This is the magnet body of a spring-applied brake in a robot joint: with a bought coil (48.2 x 59.8 x 7.5 mm) it must pull in a 76 mm armature from 0.25 mm away against springs that reach 68 N. Its rear face sits 1 mm deep in a 76 mm recess, where a 37 mm bearing stands 1 mm proud and needs 0.5 mm to float, and a shaft of up to 30 mm passes through. On a 68 mm circle, seen from the front, come three spacers at 20°, with feet 6.42 mm across and 3.05 mm high that must stand 0.05 mm proud and M3 screws through them from behind; three M3 mounting screws at 45° that enter 4.2 mm; and three 5 mm springs at 80°, 8.25 mm long when the armature is 0.25 mm off. The coil's leads leave at 92°; 300 a year.

The body carries the magnetic flux, so it is mild steel, turned from bar, with the groove and holes milled. The coil's groove runs from 48 to 60 mm across and is 8 mm deep in a 10 mm body. To pull 68 N the poles need about 0.3 mWb; the 2 mm floor has 302 mm² at the groove's inner edge, so at pull-in it works at about 1.0 T, well below saturation.

Springs, spacers and screws sit in the outer pole. The spring pockets are 8 mm deep, and the spacer seats 3 mm, so that the feet stand 0.05 mm proud and keep the armature off the iron. The spacers' screw heads sink 3.2 mm from behind.

A recess 1.5 mm deep in the rear face leaves the bearing its 0.5 mm. The 33 mm bore clears the shaft. A notch 5 mm wide lets the leads out, and zinc keeps rust away from the brake.

CAD program (CadQuery, mm):

```python
"""Brake core."""

import math
import cadquery as cq

PITCH = {2.5: 0.45, 3: 0.5, 4: 0.7, 5: 0.8}
CLEAR = {2.5: 2.9, 3: 3.4, 4: 4.5, 5: 5.5}
COUNTERBORE = {3: 6.2, 4: 7.5}
POINT = 118  # drill point
EASY = 0.08
EDGE = 0.3
REAR_BEARING, Z_REAR_BEARING = (25, 37, 7), 28  # ball bearing 6805
Z_REAR_SHOULDER = Z_REAR_BEARING + REAR_BEARING[2]
CORE_OD, CORE_ID, Z_CORE, CORE_H = 76, 33, 34, 10
BEARING_FLOAT = 0.5  # room for the rear bearing to float under the core
COIL_ID, COIL_OD, COIL_DEPTH = 48, 60, 8
COIL_NOTCH_W, COIL_NOTCH_DEPTH, COIL_LEADS = 5, 3.5, 92
SPACER_SEAT = 6.5
SEAT_DEPTH = 3
Z_CORE_TOP = Z_CORE + CORE_H
# pitch circle, number of holes, angle of the first
BRAKE_SCREWS, BRAKE_SPRINGS, HEAD_DEPTH = (68, 3, 20), (68, 3, 80), 3.2
CORE_SCREWS, CORE_THREAD = (BRAKE_SCREWS[0], 3, 45), 5.5
POCKET_D, POCKET_DEPTH = 5.3, 8
BRAKE_CORE = [
    (REAR_BEARING[1] + 4, Z_CORE), (CORE_OD - EASY, Z_CORE), (CORE_OD - EASY, Z_CORE_TOP), (CORE_ID, Z_CORE_TOP),
    (CORE_ID, Z_REAR_SHOULDER + BEARING_FLOAT), (REAR_BEARING[1] + 1, Z_REAR_SHOULDER + BEARING_FLOAT)]


def around(pattern):
    """The arguments of the polar array for a pattern of holes."""
    circle, count, first = pattern
    return circle / 2, first, 360, count


def point_length(d):
    return d / 2 / math.tan(math.radians(POINT / 2))


def tapped(size, depth):
    """The tool for a blind thread from below, drilled three pitches deeper."""
    drill = size - PITCH[size]
    end = depth + 3 * PITCH[size]
    return (
        cq.Workplane("XZ")
        .polyline([
            (0, 0), (size / 2, 0), (size / 2, depth), (drill / 2, depth),
            (drill / 2, end), (0, end + point_length(drill))])
        .close()
        .revolve(360, (0, 0, 0), (0, 1, 0))
        .val()
    )


bottom = cq.Workplane("XY")
top = cq.Workplane("XY", origin=(0, 0, CORE_H))
thread = tapped(3, CORE_THREAD)

notch = (
    cq.Workplane("XY")
    .box(12, COIL_NOTCH_W, COIL_NOTCH_DEPTH, centered=(True, True, False))
    .translate(((CORE_OD + COIL_OD) / 4, 0, CORE_H - COIL_NOTCH_DEPTH))
    .rotate((0, 0, 0), (0, 0, 1), COIL_LEADS)
)

core = (
    cq.Workplane("XZ")
    .polyline([(d / 2, z - Z_CORE) for d, z in BRAKE_CORE])
    .close()
    .revolve(360, (0, 0, 0), (0, 1, 0))
    # the edges of the bore and of the rim
    .edges(cq.selectors.RadiusNthSelector(0) + cq.selectors.RadiusNthSelector(-1))
    .chamfer(EDGE)
    # coil groove and the notch for its leads
    .copyWorkplane(top)
    .circle(COIL_OD / 2)
    .circle(COIL_ID / 2)
    .cutBlind(-COIL_DEPTH)
    .cut(notch)
    # spring pockets
    .copyWorkplane(top)
    .polarArray(*around(BRAKE_SPRINGS))
    .circle(POCKET_D / 2)
    .cutBlind(-POCKET_DEPTH)
    # brake screws, with spacer seats above and heads below
    .copyWorkplane(top)
    .polarArray(*around(BRAKE_SCREWS))
    .cboreHole(CLEAR[3], SPACER_SEAT, SEAT_DEPTH)
    .copyWorkplane(bottom)
    .polarArray(*around(BRAKE_SCREWS))
    .circle(COUNTERBORE[3] / 2)
    .cutBlind(HEAD_DEPTH)
    # core screws
    .copyWorkplane(bottom)
    .polarArray(*around(CORE_SCREWS))
    .cutEach(lambda loc: thread.moved(loc))
)

result = core
```
